- A hollow tool flange turns inside a robot's wrist. This part gives an oil seal something to run on, and keeps a gear from creeping off the flange.
- The flange ends in a nose 41 mm in diameter and 8 mm long, up to a step, which is the datum.
- A mitre gear with a 46 mm bore sits behind the step, its end level with it.
- The radial seal is 45 × 52 × 4 mm and stands 3.5 to 7.5 mm from the step.
- Speed up to 100 rpm, reversing, with oil on the gear side.
- No oil may pass along the nose.
- 1,500 needed yearly.

A seal lip soon wears a groove in soft steel, and a spiral left by turning pumps oil past it. So this is a small sleeve of 16MnCr5, turned from tube, case-hardened and plunge-ground on its 45 mm land. As a separate piece it can be renewed without scrapping the flange.

The sleeve is 8 mm long, as long as the nose. Its land is 6 mm wide and reaches past the seal's lip on both sides. The 0.5 mm chamfer at its free end is too small to lead the lip on: it starts at 44 mm, where a seal for a 45 mm shaft wants a lead-in from about 41.5 mm, and that would leave only 0.3 mm of wall. So the sleeve follows an oiled fitting cone, 5 mm long and widening from 41 to 44.5 mm. The cone is centred in the flange's bore against the sleeve's end, goes through the seal first and is then drawn off on the far side, where the wrist is open. It is a bench tool and stays out of the robot, but whoever renews a sleeve needs one too. The wall under the lip is 2 mm.

The last 2 mm, next to the gear, form a collar of 49 mm. Its edge is chamfered by 0.5 mm, which leaves a flat face 1 mm over the edge of the 46 mm bore, so the gear cannot move off.

The bore is 0.04 mm under the nose. The sleeve is pressed on with sealant, which closes the leak path beneath it.

CAD program (build123d, mm):

```python
"""J6 seal sleeve. z = 0 is its free end, and the flange's step is at z = 8; J6_SLEEVE counts its levels from the wrist's centre, 24 mm from the free end."""

import math
from collections import namedtuple
from build123d import *

Z = Vector(0, 0, 1)
Round = namedtuple("Round", "start outside inside reliefs cone", defaults=((), (), 0))
Ring = namedtuple("Ring", "bore d width")


def sin(angle):
    return math.sin(math.radians(angle))


def cos(angle):
    return math.cos(math.radians(angle))


def tan(angle):
    return math.tan(math.radians(angle))


def spot(axis, level, u, v):
    """The point (u, v) of the plane across an axis, the other two coordinates in their natural order."""
    return Vector({"x": (level, u, v), "y": (u, level, v), "z": (u, v, level)}[axis])


def spaced(count, first=0):
    return [first + k * 360 / count for k in range(count)]


def oblong(u0, u1, v0, v1, r=0):
    return [(u0, v0, r), (u1, v0, r), (u1, v1, r), (u0, v1, r)]


def neighbours(corners):
    points = [Vector(*c[:2]) for c in corners]
    for k, (here, corner) in enumerate(zip(points, corners)):
        yield here, (points[k - 1] - here).normalized(), (points[(k + 1) % len(points)] - here).normalized(), (*corner, 0)[2]


def tip(gear):
    return gear.module * (gear.teeth + 2 + 2 * gear.shift)


LEAD_IN = 0.5
TIGHT = 0.02
BACKLASH = 0.05
SEAL_45 = Ring(45, 52, 4)
FLANGE_NOSE = 41
J6_SLEEVE = Round(24, [(SEAL_45.bore, 30), (49, 32)], [(FLANGE_NOSE - 2 * TIGHT, 32)])  # the inner seal runs on it, led on by a fitting cone, and its collar backs the mitre gear


def outline(axis, level, corners):
    """A sketch of lines with rounded corners, across an axis."""
    runs = []
    for here, back, ahead, r in neighbours(corners):
        half = math.acos(max(-1, min(1, back.dot(ahead)))) / 2
        run = [here + back * (r / math.tan(half)), here + (back + ahead).normalized() * (r / math.sin(half) - r), here + ahead * (r / math.tan(half))] if r else [here]
        runs.append([spot(axis, level, p.X, p.Y) for p in run])
    edges = []
    for run, following in zip(runs, runs[1:] + runs[:1]):
        if len(run) == 3:
            edges.append(Edge.make_three_point_arc(*run))
        edges.append(Edge.make_line(run[-1], following[0]))
    return Face(Wire(edges))


def spun(axis, centre, corners, mode=Mode.ADD):
    """Revolves (radius, level) corners about an axis through centre."""
    at = spot(axis, 0, *centre)
    section = outline("y", 0, corners) if axis == "z" else outline("z", 0, corners if axis == "y" else [(c[1], c[0], *c[2:]) for c in corners])
    return revolve(section.moved(Location(at)), Axis(at, spot(axis, 1, 0, 0)), mode=mode)


def disc(d, start, end, bore=0, axis="z", centre=(0, 0), mode=Mode.ADD):
    return spun(axis, centre, oblong(bore / 2, d / 2, start, end), mode)


def contour(start, steps, inward, sharp=()):
    """(radius, z) along one side of a round piece from z = 0, with a lead-in on each edge that stands out."""
    points, z = [], 0
    for k, (d, end) in enumerate(steps):
        for level, other, way in ((z, k - 1, 1), (end - start, k + 1, -1)):
            rise = (steps[other][0] - d) / 2 * inward if 0 <= other < len(steps) else 2
            edge = 0 if d in sharp or rise < 0.45 else rise if rise < 0.65 else LEAD_IN if rise > 1 and d > 20 else 0.3
            points += [(d / 2 + inward * edge, level), (d / 2, level + way * edge)][::way] if edge else [(d / 2, level)]
        z = end - start
    return [p for k, p in enumerate(points) if math.dist(p, points[k - 1]) > 1e-6]


def outer_contour(piece, gear=None):
    points = contour(piece.start, piece.outside, -1, [tip(gear)] if gear else ())
    if piece.cone:
        (shank, end), (neck, _) = piece.outside[:2]
        points[2:5] = [(shank / 2, end - piece.start), (neck / 2, end - piece.start + piece.cone)]
    return points


def turned(piece, gear=None):
    length = piece.outside[-1][1] - piece.start
    inside = contour(piece.start, piece.inside, 1) or [(0, 0), (0, length)]
    spun("z", (0, 0), outer_contour(piece, gear) + inside[::-1])
    for d, start, end in piece.reliefs:
        disc(d + 10, start - piece.start, end - piece.start, d, mode=Mode.SUBTRACT)
    if gear:
        extrude(tooth_gaps(gear).moved(Pos(0, 0, gear.start - piece.start)), gear.end - gear.start, dir=Z, mode=Mode.SUBTRACT)


def half_tooth(module, teeth, shift, radius, backlash=BACKLASH):
    """Half the angle that a 20 degree involute tooth fills at a radius."""
    base = module * teeth / 2 * cos(20)
    pressure = math.acos(min(1, base / radius))
    return math.degrees((math.pi / 2 + 2 * shift * tan(20) - backlash) / teeth + tan(20) - math.radians(20) - math.tan(pressure) + pressure)


def tooth_gaps(gear):
    """The sketch of what the hob takes away; a tooth lies on x."""
    outer = tip(gear) / 2 + 0.05 * gear.module
    root = tip(gear) / 2 - 2.25 * gear.module
    foot = max(root, gear.module * gear.teeth / 2 * cos(20))
    flank = [(r, half_tooth(gear.module, gear.teeth, gear.shift, r)) for r in (foot, foot + 0.45 * (outer - foot), outer)]
    at = lambda r, angle: Vector(r * cos(angle), r * sin(angle))
    edges = []
    for middle in spaced(gear.teeth):
        up, down = [at(r, middle - a) for r, a in flank], [at(r, middle + a) for r, a in reversed(flank)]
        before, after = at(root, middle - flank[0][1]), at(root, middle + flank[0][1])
        edges += [Edge.make_three_point_arc(*up), Edge.make_line(up[-1], down[0]), Edge.make_three_point_arc(*down)]
        edges += [Edge.make_line(before, up[0]), Edge.make_line(down[-1], after)] if foot > root else []
        edges.append(Edge.make_line(after, at(root, middle + 360 / gear.teeth - flank[0][1])))
    return Face(Wire.make_circle(outer + 2), [Wire(edges)])


with BuildPart() as sleeve:
    turned(J6_SLEEVE)

result = sleeve.part
```
